Each end of a toy excavator's bucket is closed by one of these, so 40,000 are needed a year. From the bucket's hinge, with its floor level, x negative toward the lip and in mm, four panels 2.5 thick end against it with 9 mm tabs: the floor at z 1.25 from x -78 to -28.5, tab at x -55; the top at z 42.5 from x -44.5 to -24.5, tab at x -36; and two back panels that meet at (-18, 22), tabs at (-23.2, 11.7) and (-21.7, 33.5). The floor's and the top's tabs have slits for 2 mm screws. The lip must touch the table first when the bucket leans 13.5° or more, and can be forced with 6.4 N.

The panels' tabs need wood all round them, so the outline runs 3.75 mm outside the panels' mid-planes. That leaves about 2.4 mm beyond each slot. It is laser-cut from 2.5 mm plywood.

Such a rim below the floor would lift the lip off the table. So the lower edge steps up 2.5 mm at x -64 and runs flush with the floor's underside to the lip. The step lies 14 mm behind the lip, which therefore touches first at any lean above 10°.

The open front is a straight edge from top to lip. It ends in a 1 mm land, because a feather edge would break. The back is rounded to 10 mm where its two panels meet, and three other corners to 2 mm.

Screws through the floor's and top's slots hold the side on, and the back panels are then shut in.

The part in OpenSCAD (millimetres):

```openscad
// Bucket side, drawn flat: the hinge is at the origin, and y is the brief's z.

$fn = 96;

SHEET = 2.5;  // basswood model plywood
PLAY = 0.25;  // a slot over its tab
TAB = 9;
WEB = 2.5;  // between a panel's face and the plate's edge
CORNER = 2;

// the panels' mid-planes
LIP = [-78, 1.25];
HEEL = [-28.5, 1.25];
BELLY = [-18, 22];
CROWN = [-24.5, 42.5];
BROW = [-44.5, 42.5];

BUCKET_FLOOR_TAB = -55;
BUCKET_TOP_TAB = -36;
BUCKET_STEP = -64;
BELLY_R = 10;
LIP_LAND = 1;
EAR_PIN = [3.5, 41.5];

function toward(angle) = [cos(angle), sin(angle)];

function heading(a, b) = atan2(b.y - a.y, b.x - a.x);

// Where the lines through a and b, at those angles, meet.
function crossing(a, angle_a, b, angle_b) =
    let (u = toward(angle_a), v = toward(angle_b))
    a + u * (cross(b - a, v) / cross(u, v));

LOWER_ANGLE = heading(HEEL, BELLY);
UPPER_ANGLE = heading(BELLY, CROWN);
// each back panel's tab lies square across from a pin: the lower from the hinge,
// the upper from EAR_PIN, by which a syringe tilts the bucket
LOWER_TAB = crossing(HEEL, LOWER_ANGLE, [0, 0], LOWER_ANGLE - 90);
UPPER_TAB = crossing(BELLY, UPPER_ANGLE, EAR_PIN, UPPER_ANGLE - 90);

// The arc that rounds the outer corner p, on the way anticlockwise from a to b.
function round_corner(a, p, b, radius) =
    let (
        start = heading(a, p) - 90,
        turn = (heading(p, b) - heading(a, p) + 360) % 360,
        centre = p - toward(start + turn / 2) * radius / cos(turn / 2),
        steps = ceil($fn * turn / 360)
    )
    [for (i = [0:steps]) centre + radius * toward(start + turn * i / steps)];

// Corners are [point, radius], anticlockwise; radius 0 leaves a corner sharp.
module outline(corners) {
    n = len(corners);
    polygon([
        for (i = [0:n - 1])
            let (p = corners[i][0], radius = corners[i][1])
            each radius == 0
                ? [p]
                : round_corner(corners[(i + n - 1) % n][0], p, corners[(i + 1) % n][0], radius)
    ]);
}

module slots(points, angle = 0) {
    for (p = points)
        translate(p)
            rotate(angle)
                square([TAB + PLAY, SHEET + PLAY], center = true);
}

rim = SHEET / 2 + WEB;
// A point on each of the lines that lie that far behind the mid-planes of the two back panels, and their crossing.
lower = LOWER_TAB + toward(LOWER_ANGLE - 90) * rim;
upper = UPPER_TAB + toward(UPPER_ANGLE - 90) * rim;
belly = crossing(lower, LOWER_ANGLE, upper, UPPER_ANGLE);

sole = HEEL.y - rim;
top = CROWN.y + rim;
under = HEEL.y - SHEET / 2;
heel = crossing(lower, LOWER_ANGLE, [0, sole], 0);
crown = crossing(upper, UPPER_ANGLE, [0, top], 0);

module side() {
    linear_extrude(height = SHEET)
        difference() {
            outline([
                [[LIP.x, under], 0],
                [[BUCKET_STEP - LIP_LAND, under], 0],
                [[BUCKET_STEP, sole], 0],
                [heel, CORNER],
                [belly, BELLY_R],
                [crown, CORNER],
                [[BROW.x, top], CORNER],
                [[LIP.x, under + LIP_LAND], 0]
            ]);
            slots([[BUCKET_FLOOR_TAB, HEEL.y], [BUCKET_TOP_TAB, CROWN.y]]);
            slots([LOWER_TAB], LOWER_ANGLE);
            slots([UPPER_TAB], UPPER_ANGLE);
        }
}

side();
```
